Two folding blades must be carried on top of a drone motor. Design the piece between motor and blades.

Datum: the motor's top face, on its axis.
- The shaft's head, 7 mm across and 1.5 mm high, stands on the face and gives the centre.
- The motor has two M3 threads, 6 mm either side of the axis, with 6 mm of depth.
- Blade pivots lie on the same line, 19.75 mm either side. Each blade's round end has a radius of 8.5 mm. With its washers it makes a stack 7.5 mm high on a 6 mm bush, held by an M4 screw from above.
- A flat plate closes both stacks from above and needs support in the middle.
- At 5,900 rpm each blade pulls outward with 810 N and lifts with 19.5 N, 151 mm beyond its pivot. Torque is 0.9 N m.
- Outdoors, in rain.
- 12,000 a year.

One piece has to centre the blades, carry them and support the upper plate. It is milled from 6061-T6 flat bar in two set-ups, then tumbled and clear anodised.

A 7.05 mm recess, 2 mm deep, drops over the shaft's head, so the screws need not centre the hub.

The arms are 6 mm thick and tapped M4 at the pivots. If the upper plate gave no help, the pull, 7 mm above the arm's middle, would bend it with 810 × 0.007 = 5.7 N m. Beside the thread, 9 x 6 mm is left, or 54 mm³, so 105 MPa, and 15 MPa of tension. Lift bends the arm the other way. The alloy yields at about 240 MPa.

The middle stays 13.5 mm high, which is the arm plus the 7.5 mm stack, so the plate lies flat on it. This block ends 11 mm from the axis, 0.25 mm clear of the blades' round ends. The two M3 screws sit in counterbores inside it, with their heads on 6 mm of metal.

CAD program (CadQuery, mm):

```python
"""Propeller hub."""

import cadquery as cq

SIDES = (1, -1)
SHAFT_HEAD_D = 7
SHAFT_HEAD_T = 1.5
BLADE_PIVOT = 19.75
HUB_HOLES = 6
HUB_END_R = 6.5
HUB_MID_HALF = 7.5
HUB_BLOCK = 11
HUB_T = 6
HUB_GAP = 7.5

pivots = [(0, side * BLADE_PIVOT) for side in SIDES]
waist = HUB_END_R - 1.5

hub = (
    cq.Workplane("XY")
    .pushPoints(pivots)
    .circle(HUB_END_R)
    .extrude(HUB_T + HUB_GAP)
)
middle = (
    cq.Workplane("XY")
    .polyline([
        (HUB_MID_HALF, 0), (waist, BLADE_PIVOT), (-waist, BLADE_PIVOT),
        (-HUB_MID_HALF, 0), (-waist, -BLADE_PIVOT), (waist, -BLADE_PIVOT),
    ])
    .close()
    .extrude(HUB_T + HUB_GAP)
)
hub = (
    hub.union(middle)
    .edges("|Z")
    .edges(cq.selectors.BoxSelector((-10, 1 - BLADE_PIVOT, -1), (10, BLADE_PIVOT - 1, HUB_T + HUB_GAP + 1)))
    .fillet(5)
)

blade_gaps = (
    cq.Workplane("XY", origin=(0, 0, HUB_T))
    .pushPoints([(0, side * (HUB_BLOCK + 10)) for side in SIDES])
    .box(20, 20, HUB_GAP, centered=(True, True, False))
)
hub = hub.cut(blade_gaps)

# tapped M4
hub = hub.cut(cq.Workplane("XY").pushPoints(pivots).circle(2).extrude(HUB_T))

hub = (
    hub.copyWorkplane(cq.Workplane("XY", origin=(0, 0, HUB_T + HUB_GAP)))
    .pushPoints([(0, side * HUB_HOLES) for side in SIDES])
    .cboreHole(2 * 1.6, 2 * 3, HUB_GAP)
)

# centres it on the shaft
hub = hub.cut(cq.Workplane("XY").circle(SHAFT_HEAD_D / 2 + 0.025).extrude(SHAFT_HEAD_T + 0.5))

result = hub
```
